A drone's lower body is an open aluminium frame, 168 mm wide and 226 mm long, that holds a live 44 V power board. This part closes it from below and carries the electronics. Positions are from its centre, x across and y aft.

- M3 threads in the frame: (±76,±100) and (±76,±45). The second four also hold the payload's brackets against the underside; their pull must go on into the frame.
- Power board on M3 spacers, 10 mm high, at (±48,±40).
- Autopilot, radio and a converter are bonded on top.
- Payload socket: 16 mm bush at (-17,96), with a flat 0.8 mm deep toward the centre, which stops it turning.
- Stop switch: 7 mm bush at (8,96).
- Moulded covers adjoin both ends of the frame.
- Leg sockets are bolted to both sides of the frame before this part goes on. Over the middle 52 mm of its length they reach 0.4 mm below its lower edge.
- Light rain from outside; 200 needed a year.

Live leads lie just above this plate, so I want an insulator: a strand or a dropped screw then finds no earth in the floor. Phenolic laminate, 2 mm thick, does that and needs no tool of its own, since outline and holes are routed in one holding.

The payload does not bend the plate. At the bracket screws it is only clamped between bracket and frame, and the screws carry the pull into the frame's threads.

The plate is 167.4 mm wide and 225.4 mm long, 0.3 mm short at each side and end. It can shift 0.2 mm on its screws, and routing error can add 0.1 mm; the gap covers both. At the ends this keeps the plate from holding the end covers off the frame: with a gap of only 0.15 mm, an end could still stand out by 0.15 mm. At the sides it lets the plate in between the leg sockets, which stand 168 mm apart: a plate as wide as the frame would jam there if it came out 0.1 mm too wide. Its corners have a 2 mm radius. All twelve M3 holes are 3.4 mm. The openings for socket and switch are 0.2 mm wider than their bushes, and the socket's keeps the flat.

CAD program (build123d, mm):

```python
"""Floor."""

from build123d import *

CLEARANCE = {1.6: 1.8, 2: 2.4, 2.5: 2.9, 3: 3.4, 4: 4.5}            # ISO 273 medium
CORE_X, CORE_Y = 84, 113                    # half width, half length
FLOOR_T, FLOOR_SCREW_X, FLOOR_SCREW_Y, BRACKET_SCREW_Y = 2, 76, 100, 45
FLOOR_GAP = 0.3                             # at each side and end: 0.2 for shift on the screws, 0.1 for routing error
BOARD_SCREWS = (48, 40)
PAYLOAD_AT = (-17, 96)
PAYLOAD_BUSH = (16, 1.5, 10)
SWITCH_AT = (8, 96)
SWITCH_BUSH = (7, 0.75, 6)
PANEL_PLAY, PANEL_FLAT = 0.2, 0.8           # the socket's bush has a flat, which keeps it from turning
SIDES = (1, -1)


def four(a, b):
    return [(i * a, j * b) for i in SIDES for j in SIDES]


FLOOR_SCREWS, BRACKET_SCREWS = four(FLOOR_SCREW_X, FLOOR_SCREW_Y), four(FLOOR_SCREW_X, BRACKET_SCREW_Y)


def socket_bush(play=0):
    """The payload socket's bush, with its flat."""
    r = (PAYLOAD_BUSH[0] + play) / 2
    with BuildSketch() as sketch:
        Circle(r)
        with Locations((0, PANEL_FLAT - r)):
            Rectangle(2 * r, r, align=(Align.CENTER, Align.MAX), mode=Mode.SUBTRACT)
    return sketch.sketch


with BuildPart() as part:
    with BuildSketch():
        RectangleRounded(2 * (CORE_X - FLOOR_GAP), 2 * (CORE_Y - FLOOR_GAP), 2)
        with Locations(*FLOOR_SCREWS, *BRACKET_SCREWS, *four(*BOARD_SCREWS)):
            Circle(CLEARANCE[3] / 2, mode=Mode.SUBTRACT)
        add(Pos(*PAYLOAD_AT) * socket_bush(PANEL_PLAY), mode=Mode.SUBTRACT)
        with Locations(SWITCH_AT):
            Circle((SWITCH_BUSH[0] + PANEL_PLAY) / 2, mode=Mode.SUBTRACT)
    extrude(amount=FLOOR_T)

result = part.part
```
